This part closes the side port of a pool robot's dry motor box, carries the track gearmotor inside and lets its 8 mm shaft out into the water, at up to 0.5 bar. Measured outward from the port's face, the port is about 50.5 mm across with a recess of 53.9 by 3 deep for a 50 x 2.5 O-ring, and has two pilots for 4.2 screws at 35 either side of the axis; the gearbox, 42 across, has its face at 0, a boss of 16 by 2, and four M4 threads on a 35 circle for sealing screws with 8 mm heads. The part also seats an 8 x 19 x 7 lip seal and the end of a plastic bush, 20.5 across and slightly tapered, which starts 11.5 out and pushes sideways with about 270 N at a stall, centred 17 out; the hull's wall begins 27 out, and 60,000 are needed a year.

Shaft seal, bush and gearbox have to share one axis, so a single moulding in glass-filled PP holds all three. Its 3 mm plate carries the gearbox on the inside and has two ears for the box's screws.

A spigot about 50 across enters the port and squeezes the O-ring by some 22%. It is hollowed to 44, which clears the 42 gearbox.

Outside stands a neck, 25 across and 19 long. The seal sits at its bottom, in a seat of 18.9. Beyond it the bore widens to 20.4 and tapers with the bush, which presses in with about 0.08 of interference. At the neck's root 270 N × 14 mm gives about 3.5 MPa. The neck can't be much thicker, as only 0.8 is left beside the sealing screws' heads.

Both bores open outward and the spigot inward, so the mould needs no slides. Chamfers lead in seal, bush and O-ring.

The model, in build123d:

```python
"""Drive flange. About the drive's axis; z points outward and counts from the robot's middle plane, so that the port's face is at z = PORT_X."""

import math
from build123d import *

FINE = 0.6  # draft of spigot, neck and their bores, in degrees
CLEAR = 4.6
SEAL_D = 19
SEAL_H = 7
LEAD_IN = 0.6
PORT_X = 122
PORT_SCREW_R = 35
FLANGE_T = 3
GEARBOX_PCD = 35
DRIVE_BUSH_D = 20.5
DRIVE_NECK_END = 144
LOW = (Align.CENTER, Align.CENTER, Align.MIN)
CUT = Mode.SUBTRACT


def pegs(places, d, root, tip, on=Plane.XY, mode=Mode.ADD, draft=FINE):
    """Round posts or core pins, d across at the tip and drafted toward the root."""
    wide = d + 2 * abs(tip - root) * math.tan(math.radians(draft))
    ends = (wide, d) if tip > root else (d, wide)
    with Locations(on.offset(min(root, tip))), Locations(*places):
        if draft:
            Cone(ends[0] / 2, ends[1] / 2, abs(tip - root), align=LOW, mode=mode)
        else:
            Cylinder(d / 2, abs(tip - root), align=LOW, mode=mode)


def bores(places, d, start, end, on=Plane.XY):
    """Short holes, without draft."""
    pegs(places, d, start, end, on, CUT, 0)


def lead_in(places, d, face, into, on=Plane.XY, spigot=False):
    """Chamfers a bore's mouth or a spigot's end, from that face into the piece (1 or -1)."""
    r = d / 2
    if spigot:
        section = outline((r - LEAD_IN, 0), (r + 0.3, into * (LEAD_IN + 0.3)), (r + 0.3, 0))
    else:
        section = outline((0, 0), (r + LEAD_IN, 0), (r - 2 * LEAD_IN, into * 3 * LEAD_IN), (0, into * 3 * LEAD_IN))
    for place in places:
        axle = on.offset(face).location * Pos(*place)
        revolve(axle * (Plane.XZ * section), Axis(axle), mode=CUT)


def outline(*points, radius=0):
    with BuildSketch() as sketch:
        Polygon(*points, align=None)
        if radius:
            fillet(sketch.vertices(), radius)
    return sketch.sketch


def polar(radius, degrees, centre=(0, 0)):
    return (centre[0] + radius * math.cos(math.radians(degrees)), centre[1] + radius * math.sin(math.radians(degrees)))


def gearbox_holes():
    return [polar(GEARBOX_PCD / 2, a) for a in range(45, 360, 90)]


face, ears = PORT_X + FLANGE_T, [polar(PORT_SCREW_R, a) for a in (0, 180)]
with BuildPart() as flange:
    with BuildSketch(Plane.XY.offset(PORT_X)):
        Circle(29.3)
        SlotCenterToCenter(2 * PORT_SCREW_R, 11)
    extrude(amount=FLANGE_T)
    pegs([(0, 0)], 49.85, PORT_X, PORT_X - 10)
    pegs([(0, 0)], 44, PORT_X - 11, PORT_X, mode=CUT)
    pegs([(0, 0)], SEAL_D + 6, face, DRIVE_NECK_END)  # neck for the seal and the pinion's bush
    pegs([(0, 0)], DRIVE_BUSH_D - 0.1, DRIVE_NECK_END, face + SEAL_H + 0.5, mode=CUT)
    lead_in([(0, 0)], DRIVE_BUSH_D + 0.1, DRIVE_NECK_END, -1)
    pegs([(0, 0)], SEAL_D - 0.1, face + SEAL_H + 1, face, mode=CUT)
    lead_in([(0, 0)], SEAL_D, face + SEAL_H + 0.5, -1)
    lead_in([(0, 0)], 49.85, PORT_X - 10, 1, spigot=True)
    bores([(0, 0)], 16.2, PORT_X, face)
    bores(ears + gearbox_holes(), CLEAR, PORT_X, face)

result = flange.part
```
